Design the removable cover of a furnace casing, a sheet-metal cylinder 400.6 mm in outside diameter, filled to its rim with ceramic fibre. On the casing's axis hangs a retort of 216 mm, about 219 mm when hot, hugged by a loose 12 mm square fibre rope that lies in a seat level with the rim; the cover must keep the rope there while the retort grows downward by up to 7 mm or is lifted out. Four upright M6 rods, 150 mm to the sides and 155 mm to front and rear of the axis, hold the cover, which comes off upward whenever a heater is changed; cooling air rises outside the casing and should be blocked as little as possible, and 60 covers are needed a year.

This cover closes the casing, traps the rope and reaches four rods without choking the air outside. It is a flat laser-cut blank of 1.5 mm 430 stainless, left bare because a hot retort passes through it.

The centre hole is 232 mm. That leaves 8 mm round the cold retort and 6.5 mm round the hot one, yet the edge still covers the outer 4 mm of the rope, which is 240 mm across. A hole wider than the rope would let it ride up with the retort.

The disc is 407 mm across and so laps the casing's rim by 3.2 mm all round. Only four ears, 24 mm wide, go on to the rods. A full disc that reached as far would be 455 mm across and would cover much more of the air gap. The 6.6 mm holes slide freely along the M6 rods, so the cover lifts straight off once the upper nuts are removed.

CAD program (FreeCAD, mm):

```python
"""Casing top."""

import FreeCAD as App
import Part
from FreeCAD import Vector
from math import atan2, degrees, hypot

BASE_T = 1.5
CLEAR = {3: 3.4, 4: 4.5, 5: 5.5, 6: 6.6}
BEARER_X = 150
CASING_BORE = 399
TIE_Y = 155
EAR_W = 24
CASING_NECK = 232


def corners(size, at=(0, 0)):
    """The four places of a rectangular hole pattern."""
    return [(at[0] + i * size[0] / 2, at[1] + j * size[1] / 2) for i in (-1, 1) for j in (-1, 1)]


TIES = corners((2 * BEARER_X, 2 * TIE_Y))


def slot(length, width, thickness):
    """A slot along x, centred on the origin, with its length between the arc centres."""
    h, r = length / 2, width / 2
    a, b = Vector(-h, -r, 0), Vector(h, -r, 0)
    c, d = Vector(h, r, 0), Vector(-h, r, 0)
    wire = Part.Wire([
        Part.LineSegment(a, b).toShape(),
        Part.Arc(b, Vector(h + r, 0, 0), c).toShape(),
        Part.LineSegment(c, d).toShape(),
        Part.Arc(d, Vector(-h - r, 0, 0), a).toShape(),
    ])
    return Part.Face(wire).extrude(Vector(0, 0, thickness))


def casing_end(thickness):
    """A disc with an ear for each tie rod."""
    disc = Part.makeCylinder(CASING_BORE / 2 + 4, thickness)
    ears = []
    for x, y in TIES[:2]:
        ear = slot(2 * hypot(x, y), EAR_W, thickness)
        ear.rotate(Vector(0, 0, 0), Vector(0, 0, 1), degrees(atan2(y, x)))
        ears.append(ear)
    outline = disc.multiFuse(ears).removeSplitter()
    holes = [Part.makeCylinder(CLEAR[6] / 2, thickness + 2, Vector(x, y, -1)) for x, y in TIES]
    return outline.cut(holes)


top = casing_end(BASE_T)
top = top.cut(Part.makeCylinder(CASING_NECK / 2, BASE_T + 2, Vector(0, 0, -1)))

result = top.removeSplitter()
Part.show(result)
```
